Lower deck of a 17-inch quadcopter; a second deck lies 26 mm above. Datum: hub centre, x across, y to the tail.

- Four arm roots at (±42.1, ±49.9) point outward at 44 degrees to x. In each root's own axes (outward, across), M3 screws stand at (9.5, ±9), (3, ±16), (-9.5, ±9) and (-19, ±9), with a 5.7 mm locating ring at the origin.
- M3 pillars: (±21, -149), (±9.5, 180), (±17.5, 180).
- Flight stack: M3, 30.5 mm square, at the origin.
- Transmitter at y = 118: M2 at 20 mm square or M3 at 30.5 mm.
- Camera cheeks, 2 mm thick with 9 mm tabs along y: (±10.6, -131).
- Strap openings at x = ±28.5, from y = -108 to -70 and 70 to 138.

In a landing on one leg, a root pushes or pulls with 1,100 N in the deck's plane. Keep it light and weatherproof; 2,000 a year.

The deck is loaded mostly in its own plane and is full of holes, so I rout it from 2 mm carbon-epoxy sheet with fibres at 0, 90 and ±45 degrees. If the screws' friction is lost and eight share 1,100 N evenly, each bears on 3 x 2 mm at 23 MPa.

The hub is 120 mm wide, which leaves 2.9 mm of laminate outside the outermost screw holes, and 2.6 mm at the faces, where the edge is broken. Beyond it the plate narrows to 72 mm rails and 53 mm ends to save mass. M3 holes are 3.4 mm, and the root's ring finds its place in a 6 mm hole.

The cheeks' slots are 9.1 x 2.2 mm. A router leaves round corners, so a cross slot at each end frees the tabs' square ones. Strap slots are 4.4 mm wide. The router leaves sharp edges, and sharp carbon can saw through a battery strap, so the edges of the outline, the strap slots and the cable-tie slots are broken by 0.3 mm on both faces. Rectangular windows between the roots and at the tail take out more mass, and two small slots at the nose take cable ties. There are also narrow slots at the hub's sides and centre.

CAD program (build123d, mm):

```python
"""Bottom plate."""

import math
from build123d import *

WHEELBASE = 760
ARM_ANGLE = 44
ROOT_INSET = 315  # from the motor axis to the middle of the root clamp
SHEET = 2
EDGE_BREAK = 0.3  # on both faces, so that the carbon can't saw through straps and ties
M2_CLEAR = 2.2
M3_CLEAR = 3.4
HUB_HALF, HUB_Y = 60, 56
RAIL_HALF, DECK_HALF = 36, 26.5
NOSE_Y, TAIL_Y = -155, 185
FRONT_RAIL_Y, REAR_RAIL_Y = -108, 137
BAY_HALF, BAY_Y, HORN_CHAMFER = 12.5, -149.5, 3
OUTLINE_R, WINDOW_R = 2, 1.2
STRAP_X, STRAP_W = 28.5, 4.4  # slots for 20 mm battery straps
STRAP_SPANS = [(-108, -70), (70, 138)]
SIDE_SLOT_X, SIDE_SLOT_W, CENTRE_SLOT_W = 54.7, 3.4, 7.5
SLOT_Y, SLOT_L = 22, 23
LOWER_WINDOW_AT, LOWER_WINDOW = (15.5, 67), (14, 21)
LOWER_TAIL_WINDOW_AT, LOWER_TAIL_WINDOW = (14.5, 164), (13, 14)
NOSE_TIE_AT, NOSE_TIE_L, NOSE_TIE_W = (10, -144.5), 6, 3
STACK_PITCH = 30.5  # standard M3 flight stack pattern
VTX_Y, VTX_PITCH = 118, 20  # video transmitter, M2 at 20 x 20 and M3 at the stack's pitch
STANDOFFS = [(side * x, y) for x, y in ((21, -149), (9.5, 180), (17.5, 180)) for side in (1, -1)]
CAMERA_GAP = 19.2  # 19 mm micro FPV camera with M2 side screws
CHEEK_Y = -131
TAB_SLOT_L, TAB_SLOT_W, DOG_BONE = 9.1, 2.2, 4  # cross slots at both ends free the tabs' corners
SCREW_ROW, SCREW_X = 9, 9.5
WING_X, WING_Y, INNER_X = 3, 16, -19
ROOT_SCREWS = [(x, side * y) for x, y in ((SCREW_X, SCREW_ROW), (WING_X, WING_Y), (-SCREW_X, SCREW_ROW), (INNER_X, SCREW_ROW)) for side in (1, -1)]
LOCATOR_HOLE = 6
CHEEK_X = (CAMERA_GAP + SHEET) / 2
MOTOR_XY = WHEELBASE / 2 * math.cos(math.radians(45))
HEADINGS = [ARM_ANGLE, 180 - ARM_ANGLE, 180 + ARM_ANGLE, -ARM_ANGLE]
MOTORS = [Location((i * MOTOR_XY, j * MOTOR_XY), heading) for (i, j), heading in zip(((1, 1), (-1, 1), (-1, -1), (1, -1)), HEADINGS)]
ROOTS = [motor * Pos(-ROOT_INSET, 0) for motor in MOTORS]


def both_sides(x, y):
    return [(x, y), (-x, y)]


def square(pitch, y=0):
    return [(i * pitch / 2, y + j * pitch / 2) for i, j in ((1, 1), (-1, 1), (-1, -1), (1, -1))]


def at_roots(points):
    """Points of a root clamp, as they lie on the plates at all four arms."""
    return [tuple((root * Pos(*point)).position)[:2] for root in ROOTS for point in points]


def symmetric(half):
    """A whole outline from its +x half."""
    return half + [(-x, y) for x, y in reversed(half)]


def rounded(points, radius):
    with BuildSketch(mode=Mode.PRIVATE) as shape:
        Polygon(*points, align=None)
        fillet(shape.vertices(), radius)
    return shape.sketch


def plate_blank(notch):
    """What both plates share: outline, strap slots, slots for the cheeks' tabs and screw holes."""
    step = RAIL_HALF - DECK_HALF
    shoulder = HUB_Y + HUB_HALF - RAIL_HALF
    half = [(BAY_HALF, BAY_Y), (BAY_HALF + HORN_CHAMFER, NOSE_Y), (DECK_HALF - HORN_CHAMFER, NOSE_Y), (DECK_HALF, NOSE_Y + HORN_CHAMFER),
            (DECK_HALF, FRONT_RAIL_Y - step), (RAIL_HALF, FRONT_RAIL_Y), (RAIL_HALF, -shoulder), (HUB_HALF, -HUB_Y),
            (HUB_HALF, HUB_Y), (RAIL_HALF, shoulder), (RAIL_HALF, REAR_RAIL_Y), (DECK_HALF, REAR_RAIL_Y + step), (DECK_HALF, TAIL_Y)]
    with BuildSketch(mode=Mode.PRIVATE) as blank:
        add(rounded(symmetric(notch + half), OUTLINE_R))
        for start, end in STRAP_SPANS:
            with Locations(*both_sides(STRAP_X, (start + end) / 2)):
                SlotOverall(end - start, STRAP_W, rotation=90, mode=Mode.SUBTRACT)
        with GridLocations(2 * SIDE_SLOT_X, 2 * SLOT_Y, 2, 2):
            SlotOverall(SLOT_L, SIDE_SLOT_W, rotation=90, mode=Mode.SUBTRACT)
        with GridLocations(0, 2 * SLOT_Y, 1, 2):
            RectangleRounded(CENTRE_SLOT_W, SLOT_L, WINDOW_R, mode=Mode.SUBTRACT)
        with Locations(*both_sides(CHEEK_X, CHEEK_Y)):
            Rectangle(TAB_SLOT_W, TAB_SLOT_L - TAB_SLOT_W, mode=Mode.SUBTRACT)
            with GridLocations(0, TAB_SLOT_L - TAB_SLOT_W, 1, 2):
                SlotOverall(DOG_BONE, TAB_SLOT_W, mode=Mode.SUBTRACT)
        with Locations(*at_roots(ROOT_SCREWS), *STANDOFFS):
            Circle(M3_CLEAR / 2, mode=Mode.SUBTRACT)
    return blank.sketch


with BuildPart() as plate:
    with BuildSketch():
        add(plate_blank([]))
        with GridLocations(2 * LOWER_WINDOW_AT[0], 2 * LOWER_WINDOW_AT[1], 2, 2):
            RectangleRounded(*LOWER_WINDOW, OUTLINE_R, mode=Mode.SUBTRACT)
        with Locations(*both_sides(*LOWER_TAIL_WINDOW_AT)):
            RectangleRounded(*LOWER_TAIL_WINDOW, OUTLINE_R, mode=Mode.SUBTRACT)
        with Locations(*both_sides(*NOSE_TIE_AT)):
            SlotOverall(NOSE_TIE_L, NOSE_TIE_W, rotation=90, mode=Mode.SUBTRACT)
        with Locations(*square(STACK_PITCH), *square(STACK_PITCH, VTX_Y)):
            Circle(M3_CLEAR / 2, mode=Mode.SUBTRACT)
        with Locations(*square(VTX_PITCH, VTX_Y)):
            Circle(M2_CLEAR / 2, mode=Mode.SUBTRACT)
        with Locations(*at_roots([(0, 0)])):
            Circle(LOCATOR_HOLE / 2, mode=Mode.SUBTRACT)
    extrude(amount=SHEET)
    # Break the edges of the outline and of the slots for straps and ties, which are known by their widths
    rims = []
    for face in plate.faces().filter_by(Axis.Z):
        slots = [wire for wire in face.inner_wires() if round(wire.bounding_box().size.X, 1) in (STRAP_W, NOSE_TIE_W)]
        for wire in [face.outer_wire(), *slots]:
            rims += wire.edges()
    chamfer(rims, EDGE_BREAK)

result = plate.part
```
